- Four of these hang from a lifting deck, slide in fixed bushes, and keep the deck from moving sideways.
- Datum: the underside of the deck's frame bar, 30 x 30 mm steel. A plate lies on top of the bar, so nothing may stand out there.
- Bush: bore 20 mm, length 25 mm, with a sliding lining. With the deck down it lies 7 to 32 mm below the datum; with the deck up, 47 to 72 mm.
- With the deck down, the floor is 101 mm below the datum.
- Worst load: 1.55 kN sideways on each, when the loaded vehicle bumps a stop with its deck raised.
- Dry running, -30 to 45 degrees C.
- 800 a year.

With the deck raised, the pin is a cantilever: the bush's middle is 59.5 mm below the bar, so 1.55 kN makes 92 N m at its root.

The sliding part is 19.9 mm across, 0.1 mm under the bush. It is 96 mm long, which leaves 24 mm beyond the bush at the top of the stroke and 5 mm above the floor at the bottom.

A 16.04 mm shank is pressed into the bar, up to a shoulder. It leaves 7 mm of bar on each side and stops 2 mm below the top, clear of the plate. The root's stress is 287 MPa, which calls for hardened and tempered 42CrMo4 rather than mild steel.

Both diameters are turned and then ground, one for the bush's lining and one for the press fit. Chamfers lead both ends in.

A square corner between shank and shoulder would be out of a grinding wheel's reach, and a sharp notch at the root. So the shank has a relief groove there, 2 mm wide and 0.6 mm deep, with 0.6 mm radii. A groove 0.2 mm deep would weaken it less, but the radius would then stand out past the shank, and hold the shoulder nearly 0.2 mm off a bar whose hole has a sharp edge. The groove leaves a neck of 14.84 mm, where the stress is 287 MPa instead of the full shank's 228 MPa; hardened and tempered 42CrMo4 bears that.

CAD program (CadQuery, mm):

```python
"""Guide pin. z runs up from its free end; the bar's underside, the brief's datum, is at z = 96."""

import cadquery as cq

LEAD_IN = 0.5
PRESS_GRIP = 0.04
GUIDE_BUSH_BORE = 20
BAR = 30
GUIDE_PIN_L = 96
GUIDE_SHANK_D = 16
RELIEF_L, RELIEF_R = 2, 0.6  # the grinding wheel runs out here; as deep as its radii, so that they clear the edge of the bar's hole
RELIEF_D = GUIDE_SHANK_D + PRESS_GRIP - 2 * RELIEF_R


def round_side(d, low, high, edge=LEAD_IN):
    """An outside diameter with both ends chamfered."""
    return [(d - 2 * edge, low), (d, low + edge), (d, high - edge), (d - 2 * edge, high)]


GUIDE_PIN_OUT = [*round_side(GUIDE_BUSH_BORE - 0.1, 0, GUIDE_PIN_L), (RELIEF_D, GUIDE_PIN_L), (RELIEF_D, GUIDE_PIN_L + RELIEF_L - RELIEF_R),
                 (GUIDE_SHANK_D + PRESS_GRIP, GUIDE_PIN_L + RELIEF_L), *round_side(GUIDE_SHANK_D + PRESS_GRIP, 0, GUIDE_PIN_L + BAR - 2, 1)[2:]]

result = (
    cq.Workplane("XZ")
    .polyline([(0, 0), *[(d / 2, z) for d, z in GUIDE_PIN_OUT], (0, GUIDE_PIN_OUT[-1][1])])
    .close()
    .revolve(360, (0, 0, 0), (0, 1, 0))
    .edges(cq.selectors.RadiusNthSelector(1))  # both edges of the groove's floor; only the tip's is smaller
    .fillet(RELIEF_R)
)
```
